- The light-diffusing wall of a tapered lampshade, with a fabric face.
- Datum: shade axis, z up from the shade's lower edge.
- It spans two hoops of 3 mm wire: the bottom one on a radius of 83.2 mm at z = 1.8, the top one on 49.2 mm at z = 165.2.
- Bias tape, glued on, binds its edges to the hoops. The outside should run smoothly on to them.
- Nothing else holds up the top hoop.
- Inside is a 9 W LED bulb, 60 mm across, about 30 mm away at its widest. The top is open.
- White, with one seam at most, turned to the back.
- 20,000 a year; no moulding tool.

Loose fabric would need struts to the top hoop. Fabric laminated on translucent PVC, 0.5 mm thick in all, is stiff enough as a cone to carry the hoop itself, and spreads the light. It suits LED bulbs only, because PVC softens with heat.

A true cone unrolls flat, so the cover is a sector of about 76°, cut on a steel-rule die. It is rolled up and glued along one lap.

The lap covers 15° of the circle. Over 8° the sheet steps inward, and then lies under its own beginning, so the outside stays smooth. The lap stops 2 mm short of each hoop's centre; being further in, it would otherwise run into the wire.

Elsewhere the edges butt against the hoops, with the outer face level with the outside of the wire, ready for the tape.

The part in FreeCAD (millimetres):

```python
"""Shade cover. A flat sector of fabric-faced sheet, rolled to a cone. Its end steps in, and is glued under its beginning."""

from math import sqrt

import FreeCAD as App
import Part
from FreeCAD import Vector

SHADE_BOTTOM_D, SHADE_TOP_D, SHADE_H = 170, 102, 167
RING_WIRE = 3
TAPE_T = 0.3
COVER_T = 0.5
LAP, LAP_STEP, LAP_SHORT, LAP_SINK = 15, 8, 2, COVER_T + 0.1  # glued seam and its step in degrees; it ends short of the rings
HEM_R = RING_WIRE / 2 + TAPE_T
BOTTOM_RING = Vector(SHADE_BOTTOM_D / 2 - HEM_R, 0, HEM_R)  # middle of the wire: radius, 0, height
TOP_RING = Vector(SHADE_TOP_D / 2 - HEM_R, 0, SHADE_H - HEM_R)
SLANT = (TOP_RING - BOTTOM_RING).normalize()
OUTWARD = Vector(0, 1, 0).cross(SLANT)


def shade_line(offset, beyond=0):
    """Ends of the shade's slant side, offset from the middles of the two rings."""
    return BOTTOM_RING + OUTWARD * offset - SLANT * beyond, TOP_RING + OUTWARD * offset + SLANT * beyond


COVER_SHORT = sqrt((RING_WIRE / 2) ** 2 - (RING_WIRE / 2 - COVER_T) ** 2)  # its edges butt against the rings


def cover_section(short, sink=0):
    outside = RING_WIRE / 2 - sink
    points = [*shade_line(outside, -short), *shade_line(outside - COVER_T, -short)[::-1]]
    return Part.makePolygon([*points, points[0]])


def revolve(section, angle):
    return Part.Face(section).revolve(Vector(0, 0, 0), Vector(0, 0, 1), angle)


lap = cover_section(LAP_SHORT, LAP_SINK)
step_start = cover_section(LAP_SHORT).rotated(Vector(0, 0, 0), Vector(0, 0, 1), -LAP_STEP)
step = Part.makeLoft([step_start, lap], True)

result = (
    revolve(cover_section(COVER_SHORT), 360 - LAP_STEP)
    .fuse(step)
    .fuse(revolve(lap, LAP))
    .removeSplitter()
)
Part.show(result)
```
